A strap winch sits on top of a boom, and this part holds the outer end of its reel's shaft. From the reel's middle, y runs along the shaft and x along the boom. The boom is 20 x 20 slotted profile centred at y = 0, z = -98, and takes M5 slot nuts. The reel is 144 mm across and ends at y = 16, with screw heads out to y = 19. Its shaft is 12 mm thick up to y = 28, then 8 mm up to y = 50.

The bearing is a bought oval flange unit, 13 mm deep from its mounting face, with two M4 bolts 36.5 mm apart. Its nuts and bolt ends need 12 mm behind a 5 mm wall. The strap leaves along the boom, about 40 degrees downward, and pulls with up to 33 N. Rain and sun; 20 a year.

The strap pulls in the boom's upright plane, so the upright stands edge-on to it: 48 mm wide along x and 5 mm thick. Even if this side took all 33 N, and level, the moment at the boom's top would be 33 N x 88 mm = 2.9 N m, or 1.5 MPa in the upright. The upright stands beside the boom, so the same moment twists the 6 mm ledge that joins them: 2900 N mm / (0.31 x 48 mm x (6 mm)²) = 5.4 MPa of shear, between the printed layers. Well-fused PETG bears more than twice that, so it suits, and 20 a year would not pay for a mould.

The wall's inner face is at y = 31, which leaves the nuts their 12 mm beside the reel's screw heads. The bearing's mounting face is then at y = 36, and its 13 mm ends just inside the shaft's tip.

The foot hooks over the boom. One ledge lies on top, and a 5 mm flange runs down the side with two M5 screws 24 mm apart, so the ledge sets the height. A sloped gusset stiffens the corner and stays clear of the reel. The part is printed on the bearing's face, which makes that face flat.

The model, in FreeCAD:

```python
"""Reel support."""

import FreeCAD as App
import Part
from FreeCAD import Vector

BAR = 20
HALF = BAR / 2
CLEAR = {4: 4.5, 5: 5.5}  # clearance holes
KFL_BOLTS = 36.5
REEL_RISE = 98
STUB_D = 12
WINCH_T = 5
SUPPORT_BOLTS = 24
SUPPORT_W = 48
SUPPORT_Y = 31
SUPPORT_TOP = 22
Y = Vector(0, 1, 0)


def both(size):
    return -size / 2, size / 2


def bore(shape, at, way, d, depth, lead=0):
    """A hole from at along way; lead chamfers its mouth."""
    shape = shape.cut(Part.makeCylinder(d / 2, depth, at, way))
    if lead:
        shape = shape.cut(Part.makeCone(d / 2 + lead, d / 2, lead, at, way))
    return shape


w, top, outer = SUPPORT_W / 2, HALF - REEL_RISE, SUPPORT_Y + WINCH_T

plate = Part.makeBox(SUPPORT_W, WINCH_T, SUPPORT_TOP - top, Vector(-w, SUPPORT_Y, top))
corners = [
    e for e in plate.Edges
    if abs(e.CenterOfMass.z - SUPPORT_TOP) < 0.01 and abs(abs(e.CenterOfMass.x) - w) < 0.01
]
plate = plate.makeFillet(15, corners)

points = [
    (4, top),
    (HALF, top),
    (HALF, top - BAR),
    (HALF + WINCH_T, top - BAR),
    (HALF + WINCH_T, top),
    (outer, top),
    (outer, top + 16),
    (SUPPORT_Y, top + 16),
    (SUPPORT_Y - 10, top + 6),
    (4, top + 6),
]
outline = Part.makePolygon([Vector(-w, y, z) for y, z in points + points[:1]])
foot = Part.Face(outline).extrude(Vector(SUPPORT_W, 0, 0))

support = plate.fuse(foot).removeSplitter()
support = bore(support, Vector(0, SUPPORT_Y, 0), Y, STUB_D + 2, WINCH_T, 0.5)
for x in both(KFL_BOLTS):
    support = bore(support, Vector(x, SUPPORT_Y, 0), Y, CLEAR[4], WINCH_T)
for x in both(SUPPORT_BOLTS):
    support = bore(support, Vector(x, HALF, -REEL_RISE), Y, CLEAR[5], WINCH_T)

result = support
Part.show(result)
```
